An anchor tab at the foot of a machine base needs stiffening. The tab is a flat steel plate on the floor, 6.35 thick and 110 wide, and sticks out 62 from a vertical steel wall 115 high, to which it is welded along its top face. Its anchor hole, 14 in diameter, is 40 from the wall and in the middle of the width. Your piece stands in the corner between tab and wall, 12 in from one side edge of the tab; keep a circle of 30 mm radius round the hole free for a socket. Take an upward pull of 1.9 kN at the anchor: an emergency stop with the machine's weight ignored and one anchor doing all the work. Two per machine, 200 a year. Feet and hands pass close by.

On its own the tab would bend at the wall with 1.9 kN x 40 mm = 76 Nm, or 103 MPa in a 110 by 6.35 section. A small upright plate takes a large share of that.

It is laser cut from 6.35 mm S235 and welded along two edges. Its inner corner is cut off by 8 x 8 mm, as a square one would stand on the weld between tab and wall. That leaves 56 mm on the wall: even with all 76 Nm in this one plate, the stress there is 76,000 / 3,319 = 23 MPa. It reaches 26 out along the tab and stands about 40 mm to the side of the hole, so the socket has its room. The top slopes from 64 at the wall to 48 at the outer edge. Left sharp, its outer top corner and its edges could cut the feet and hands that pass: that corner is rounded by 5 mm, and the free edges are broken by 0.3 on both faces.

The part in FreeCAD (millimetres):

```python
"""Tab gusset, drawn lying flat: x runs out from the wall, y up from the tab's top face, z through the thickness."""

import FreeCAD as App
import Part
from FreeCAD import Vector

SKIRT_T, EDGE_BREAK = 6.35, 0.3


def make_tab_gusset():
    """Its inner corner clears the weld between tab and wall; the edges that are not welded are broken on both faces."""
    points = [(8, 0), (26, 0), (26, 48), (0, 64), (0, 8)]
    corners = [Vector(x, y, 0) for x, y in points]
    face = Part.Face(Part.makePolygon(corners + corners[:1]))
    gusset = face.extrude(Vector(0, 0, SKIRT_T))

    outer = Vector(26, 48, SKIRT_T / 2)
    gusset = gusset.makeFillet(5, [e for e in gusset.Edges if e.CenterOfMass.distanceToPoint(outer) < 0.01])

    rims = [e for e in gusset.Edges if abs(e.CenterOfMass.z - SKIRT_T / 2) > 1]
    return gusset.makeChamfer(EDGE_BREAK, [e for e in rims if min(e.CenterOfMass.x, e.CenterOfMass.y) > 1])


result = make_tab_gusset()
Part.show(result)
```
